- Encloses an actuator's belt drive and carries the joint to the machine's base: 5 kN push or pull.
- Datum: screw axis and front face; depth runs rearward, Y toward the motor.
- Front: motor plate with M6 threads at (±21, 155), (±50, ±40), (0, 47) and 6 mm dowels at (−50, −26) and (50, 26). Motor screws may poke 3.4 mm through at (±46, 56.5) and (±46, 148.5), and shift 2 mm up or down.
- Screw pulley: 58 mm across, to depth 27. Motor pulley: 53 mm across, at Y 102.5 ± 2, to depth 39.5. The belt joins them.
- Tail bearing 26 x 8, depth 30 to 38, must float axially.
- Back: joint with a 39.95 x 2.5 pilot and M8 threads at (±40, ±13).
- The belt is guided onto the motor pulley from behind; a lid uses M4 screws at (±45, 72.5) and (±45, 132.5).
- Room 130 x 250 x 50 mm; 360 a year.

Pocketing 6061-T6 billet needs no tooling, which 360 boxes a year wouldn't repay. The box is 116 x 220 x 45, with a room 39 deep and a 6 mm floor.

The lower well is 62 wide, 2 mm clear of the pulley on each side. An 80 x 68 window behind the motor pulley gives access to the belt, and lets the pulley's end stand half a millimetre into the floor's depth.

The tail bearing sits in a 32 mm boss. Its seat is 8.5 deep for an 8 mm ring, so the ring can float. The joint's four M8 screws go in from inside, with 16 mm of metal under their heads, and a 40 mm bore centres its pilot. A 22 mm post between the pulleys brings the middle M6 screw to the plate. Holes of 11 mm, 5 deep, clear the motor screws' tips.

The part in build123d (millimetres):

```python
"""Belt box."""

from build123d import *

EDGE = 0.5


def both(x, y):
    return [(-x, y), (x, y)]


def square(x, y, y0=0):
    return both(x, y0 + y)[::-1] + both(x, y0 - y)


HOUSING_W, HOUSING_H, HOUSING_R, FOOT = 116, 220, 3, 55
BOX_T = 45
CENTRES = 102.5
MOTOR_SLOTS = square(46, 46, CENTRES)
TIP_ROOM_D, TIP_ROOM_DEEP = 11, 5  # in the front face, for the tip of each motor screw
POST_Y, POST_D = 47, 22
TOP_SCREWS = both(21, 155)
LOW_SCREWS = square(50, 40) + [(0, POST_Y)]
BOX_SINK = 6
DOWELS, DOWEL_D, DOWEL_L = [(-50, -26), (50, 26)], 6, 20
ROOM_W, ROOM_Y0, ROOM_Y1, ROOM_R, WELL_W, ROOM_DEEP = 100, 48, 148, 16, 62, 39
WINDOW_W, WINDOW_H, WINDOW_R = 80, 68, 10  # in the back, to guide the belt onto the motor pulley and to try its tension
COVER_SCREWS = square(45, 30, CENTRES)
TAIL_D = 26
TAIL_W = 8
TAIL_BOSS_D = 32
TAIL_BOSS_DEEP = 30
TAIL_RELIEF = 21
TAIL_FLOAT = 0.5  # the outer ring slides in its H7 seat and takes no thrust
YOKE_SCREWS, YOKE_GRIP, YOKE_PILOT_D, YOKE_PILOT_L = square(40, 13), 16, 40, 2.5  # screwed from inside the belt box
UP = (Align.CENTER, Align.CENTER, Align.MIN)


def shaft(d, z0, z1, c0=EDGE, c1=EDGE):
    """One diameter of a turned profile, with its chamfers; a bore takes negative ones."""
    return [(d - 2 * c0, z0)] * bool(c0) + [(d, z0 + abs(c0)), (d, z1 - abs(c1))] + [(d - 2 * c1, z1)] * bool(c1)


def section(outside, inside=None):
    """The half section of a turned piece."""
    inside = inside or [(0, outside[0][1]), (0, outside[-1][1])]
    with BuildSketch(Plane.XZ) as sketch:
        with BuildLine():
            Polyline(*[(d / 2, z) for d, z in outside + inside[::-1]], close=True)
        make_face()
    return sketch.sketch


def holes(spots, d, z0, z1):
    with Locations(*[(x, y, min(z0, z1)) for x, y in spots]):
        Cylinder(d / 2, abs(z1 - z0), align=UP, mode=Mode.SUBTRACT)


def rounded(w, h, r, at=(0, 0)):
    with BuildSketch() as sketch:
        with Locations(at):
            RectangleRounded(w, h, r)
    return sketch.sketch


def level(part, z):
    """The largest face at that height."""
    return max((f for f in part.faces().filter_by(Plane.XY) if abs(f.center().Z - z) < 1e-6), key=lambda f: f.area)


def rim(part, z):
    return level(part, z).outer_wire().edges()


def housing_outline():
    return rounded(HOUSING_W, HOUSING_H, HOUSING_R, (0, HOUSING_H / 2 - FOOT))


def belt_room():
    with BuildSketch() as sketch:
        with Locations((0, (ROOM_Y0 + ROOM_Y1) / 2)):
            RectangleRounded(ROOM_W, ROOM_Y1 - ROOM_Y0, ROOM_R)
        with Locations((0, CENTRES / 2)):
            SlotCenterToCenter(CENTRES, WELL_W, rotation=90)
        fillet([v for v in sketch.vertices() if abs(abs(v.X) - WELL_W / 2) < 0.01 and abs(v.Y - ROOM_Y0) < 0.01], 2)
    return sketch.sketch


def belt_window():
    return rounded(WINDOW_W, WINDOW_H, WINDOW_R, (0, CENTRES))


with BuildPart() as box:
    extrude(housing_outline(), -BOX_T)
    chamfer(rim(box, 0) + rim(box, -BOX_T), EDGE)
    extrude(belt_room(), -ROOM_DEEP, mode=Mode.SUBTRACT)
    with Locations((0, POST_Y, -ROOM_DEEP)):
        Cylinder(POST_D / 2, ROOM_DEEP, align=UP)
    with Locations((0, 0, -ROOM_DEEP)):
        Cylinder(TAIL_BOSS_D / 2, ROOM_DEEP - TAIL_BOSS_DEEP, align=UP)
    seat = -TAIL_BOSS_DEEP - TAIL_W - TAIL_FLOAT
    seats = shaft(YOKE_PILOT_D, -BOX_T, YOKE_PILOT_L + EDGE - BOX_T, -EDGE, 0) + shaft(TAIL_RELIEF, YOKE_PILOT_L + EDGE - BOX_T, seat, 0, 0) + shaft(TAIL_D, seat, -TAIL_BOSS_DEEP, 0, -EDGE)
    revolve(section(seats), Axis.Z, mode=Mode.SUBTRACT)
    holes(TOP_SCREWS + LOW_SCREWS, 6.6, -BOX_T, 0)
    holes(TOP_SCREWS + LOW_SCREWS, 11, -BOX_T, BOX_SINK - BOX_T)
    holes(DOWELS, DOWEL_D + 0.05, 0, -DOWEL_L / 2 - 1)
    holes(DOWELS, DOWEL_D - 0.2, 0, -DOWEL_L / 2 - 2)
    holes(YOKE_SCREWS, 9, -BOX_T, 0)
    holes(YOKE_SCREWS, 14, YOKE_GRIP - BOX_T, 0)
    holes(MOTOR_SLOTS, TIP_ROOM_D, -TIP_ROOM_DEEP, 0)
    extrude(belt_window(), -BOX_T, mode=Mode.SUBTRACT)
    holes(COVER_SCREWS, 4, -BOX_T, -ROOM_DEEP)

result = box.part
```
